Index, middle and ring finger of a powered glove each need a cover for pad and tip, which ties the finger to the drive along its back.

- The finger is about 20 mm wide. It is 19.5 mm deep at the sleeve's mouth and 17.5 near the tip, and rests with 25° of curl at each joint. The cover starts shortly before the second mount from the tip and takes in the fingertip, about 56 mm on along the finger.
- On the back runs a stretch strip, 20 mm wide. A separate back panel, 1 mm thick, hangs from it and lies between strip and finger; at the mouth its lower edge is 8 mm below the strip's inner face. This part is sewn to that panel and, ahead of it, to the strip itself.
- When the drive opens the hand, the tip pulls on the cover with up to 13 N.
- The wearer should feel a cup through it.
- 60 a year, worn on skin.

The wearer has to feel through this panel and bend in it, so it is 1 mm stretch knit, cut flat and sewn over a finger last. The last carries the resting curl, so the cloth doesn't bunch at the joint.

Outside, the sleeve that both panels make is 22 mm wide, and 21.5 mm deep at the mouth (19.2 for this panel alone), falling to 19.5 before a round tip of 8 mm. It is rounder toward the pad and fuller toward the strip.

The seam needs an overlap. Just below the back panel's edge, over 1.5 mm, the cloth draws in by its own thickness and runs on under that panel to 2.3 mm from the strip's level. At the mouth this gives a lap of 5.7 mm, enough for two rows of stitches. Toward the nail it widens, to about 25 mm along the middle of the back. With about 90 mm of seam along both sides and over the nail, 13 N is only 0.14 N/mm. As the finger curls away from the back panel, this one closes over the nail and covers the tip alone. There it is sewn to the strip itself, which takes part of the pull.

The part in build123d (millimetres):

```python
"""Finger sleeve.

The drive is a row of bellows, with a mount at each end and between them.
X runs from the sleeve's mouth toward the tip, and Z from the drive toward the pad, so what the brief calls below is up here.
z = 0 is the bellows' centre line at the mouth; the strip's inner face lies at z = 9.7.
"""

import math
from build123d import *

CLOTH = 1.5
LYCRA = 1
LEVER = 20  # from the bellows' centre line to the wearer's joint, which is the pivot
BELLOWS_STRAIGHT = 19  # length over a straight joint; 2 shorter, the folds lie on each other and end the extension
FINGER_BEND, THUMB_BEND = 25, 38  # each joint's curl as worn; the bellows are moulded with it
MOUNT_FOOT = 8.2
THROUGH_L = 14
SEAT = MOUNT_FOOT + CLOTH  # from the bellows' centre line to the strip's inner face
SLEEVES = {
    "finger": ([(1.7, 0, 22, 21.5), (2, 7, 22, 21), (2.5, 0, 22, 20.5), (3, 0, 22, 20), (3, 9, 21.5, 19.5)], 8),
    "little": ([(1, 1, 20.5, 20), (1, 11, 20.5, 19.5), (1.5, 0, 20.5, 19), (2, 0, 20.5, 19), (2, 8, 20, 18.5)], 8),
    "thumb": ([(0.85, 0, 23, 29), (1, 3, 23, 28.5), (1, 9, 23, 27.5), (1.1, 0, 23, 26.5), (1.4, 0, 23, 25), (1.7, 0, 22.5, 23.5), (2, 0, 22, 22), (2, 4, 21.5, 20.5), (2, 8, 21, 19)], 8),
}
SLEEVE_RUN_ON = 8  # of the last, behind the sleeve's mouth
SLEEVE_SEAM = {"finger": 8, "little": 7, "thumb": 9}  # from the strip to the back panel's edge, at the mouth
LAP_EDGE, SEAM_TUCK = 2.3, 1.5  # the palm panel's allowance runs on under the back panel to so near the strip's level at the mouth, widens toward the nail, and is stitched in two rows


def bellows_length(bend):
    return BELLOWS_STRAIGHT + LEVER * math.radians(bend)


def curl(bend, share=1.0):
    """The move along that share of one bellows."""
    radius, angle = bellows_length(bend) / math.radians(bend), math.radians(bend * share)
    return Pos(radius * math.sin(angle), 0, radius * (1 - math.cos(angle))) * Rot(0, -bend * share, 0)


def station(bend, passed, further=0):
    """The place on a digit after so many bellows, from its root mount's front face."""
    place, whole = Location(), math.ceil(passed) - 1
    for _ in range(whole):
        place = place * curl(bend) * Pos(THROUGH_L, 0, 0)
    return place * curl(bend, passed - max(whole, 0)) * Pos(further, 0, 0)


def finger_section(width, depth, less):
    """Round toward the palm, fuller toward the strip, and fuller still inside the cloth, whose wall is even."""
    points = []
    for k in range(16):
        c, s = math.cos(k * math.pi / 8), math.sin(k * math.pi / 8)
        power = 2 / (2.1 if s > 0 else 2.9 + less / 7)
        points.append((0, width / 2 * math.copysign(abs(round(c, 9)) ** power, c), depth / 2 * math.copysign(abs(round(s, 9)) ** power, s)))
    ring = Edge.make_spline(points, periodic=True, parameters=list(range(17)))
    return Wire([ring.trim(0, 0.5), ring.trim(0.5, 1)])


def finger_form(name, less, before):
    """A sleeve's outside, or its last if less is the cloth; the mouth lies in x = 0, and the form runs on behind it."""
    (rows, tip), bend = SLEEVES[name], THUMB_BEND if name == "thumb" else FINGER_BEND
    home = station(bend, *rows[0][:2]).inverse()
    rings = [(home * station(bend, passed, further) * Pos(0, 0, SEAT + d / 2), w - 2 * less, d - 2 * less) for passed, further, w, d in rows]
    last, w, d = rings[-1]
    rings[:0] = [(Pos(-before * share, 0, 0) * rings[0][0], *rings[0][1:]) for share in (1, 0.5)]
    for angle in (25, 45, 62, 75, 84):
        a = math.radians(angle)
        rings.append((last * Pos((tip - less) * math.sin(a), 0, 0), w * math.cos(a), d * math.cos(a)))
    return Solid.make_loft([place * finger_section(w, d, less) for place, w, d in rings])


def tucked_form(name, less, before):
    """The palm panel's outside or its last: toward the seam it draws in, to pass under the back panel."""
    seam = Plane.XY.offset(SEAT + SLEEVE_SEAM[name] + less / 4)
    shown = split(finger_form(name, less, before), seam.offset(SEAM_TUCK), Keep.TOP)
    tucked = split(finger_form(name, less + LYCRA, before), seam, Keep.BOTTOM)
    return shown + Solid.make_loft([half.faces().filter_by(Plane.XY)[0].outer_wire() for half in (tucked, shown)], ruled=True) + tucked


name = "finger"
back = False

form = finger_form if back else tucked_form
outside, inside = form(name, 0, SLEEVE_RUN_ON), form(name, LYCRA, SLEEVE_RUN_ON + 1)
with BuildPart() as part:
    add(outside)
    add(inside, mode=Mode.SUBTRACT)
    split(bisect_by=Plane.YZ)
    split(bisect_by=Plane.XY.offset(SEAT + (SLEEVE_SEAM[name] if back else LAP_EDGE)), keep=Keep.BOTTOM if back else Keep.TOP)

result = part.part
```
